The tail of a small mechanical bird flicks up with every note, when a plate inside the body sinks by 0.5 mm, at the quickest in about 0.2 s. Distances are from the bird's upright axis and from the plate's underside at rest. The plate reaches 2.8 mm back; a hinge pin of 0.4 mm lies across at 8 mm back and 0.45 mm down. The tail runs in a slot 1.5 mm wide, with its floor 1.7 mm down as far as 9.75 mm back and 1 mm down behind that, and its roof 0.45 mm up; the body ends 11.5 mm back. Only a weak spring moves the plate, so the tail must be light and fall back by itself. It will be covered with feathers; twelve a year.

The tail is a rocker: the plate presses its front end and the rear rises. I laser-cut it from 1 mm aluminium sheet. It weighs about 0.1 g, a third of the same shape in brass, and the light spring has that much less to move.

The front end starts 2.3 mm from the axis, so the plate overlaps it by 0.5 mm. Sinking 0.5 mm there, 5.2 mm ahead of the pin, turns the tail by 5.5° and lifts its tip by about 1 mm. The shank is 1.3 mm wide, with 0.1 mm free on each side of the slot, and its front end stays 0.15 mm above the floor at its lowest.

Behind the body the tail spreads to 4.4 mm and ends at 18.5 mm. This carries the feathers, and makes the rear the heavier side, so the tail drops back after each note. The hinge hole is cross-drilled 0.5 mm.

CAD program (build123d, mm):

```python
"""Tail. x runs back from the bird's axis, and z = 0 is the tail's underside, 1 mm below the plate's underside at rest.
LIFTER_Z (the plate's underside) and the pin's height in TAIL_PIVOT are measured from the bird's perch, 7 mm below the plate."""

from build123d import *

LOOSE = 0.1
LIFTER_Z = 7
BIRD_PIN = 0.4
TAIL_PIVOT = (8, 6.55)
TAIL_T = 1
TAIL_TIP = 18.5


def outline(points):
    """A closed sketch through points; a third number is the radius of the arc that leads to that point (+ turns left)."""
    with BuildSketch() as sketch:
        with BuildLine():
            for a, b in zip(points, [*points[1:], points[0]]):
                if len(b) == 3:
                    RadiusArc(a[:2], b[:2], -b[2])
                else:
                    Line(a[:2], b)
        make_face()
    face = sketch.sketch.face()
    return face if face.normal_at().Z > 0 else -face


def rod(start, way, length, d):
    """A cylinder from start along way: a hole to subtract, or a pin."""
    return Solid.make_cylinder(d / 2, length, Plane(origin=start, z_dir=way))


half = [(2.3, 0.65), (11.8, 0.65), (12.4, 1.3), (TAIL_TIP - 0.8, 2.2), (TAIL_TIP, 1.3), (TAIL_TIP - 0.6, 0.4)]
with BuildPart() as tail:
    extrude(outline([*half, *((x, -y) for x, y in half[::-1])]), TAIL_T)
    add(rod((TAIL_PIVOT[0], -1, TAIL_PIVOT[1] - LIFTER_Z + TAIL_T), (0, 1, 0), 2, BIRD_PIN + LOOSE), mode=Mode.SUBTRACT)

result = tail.part
```
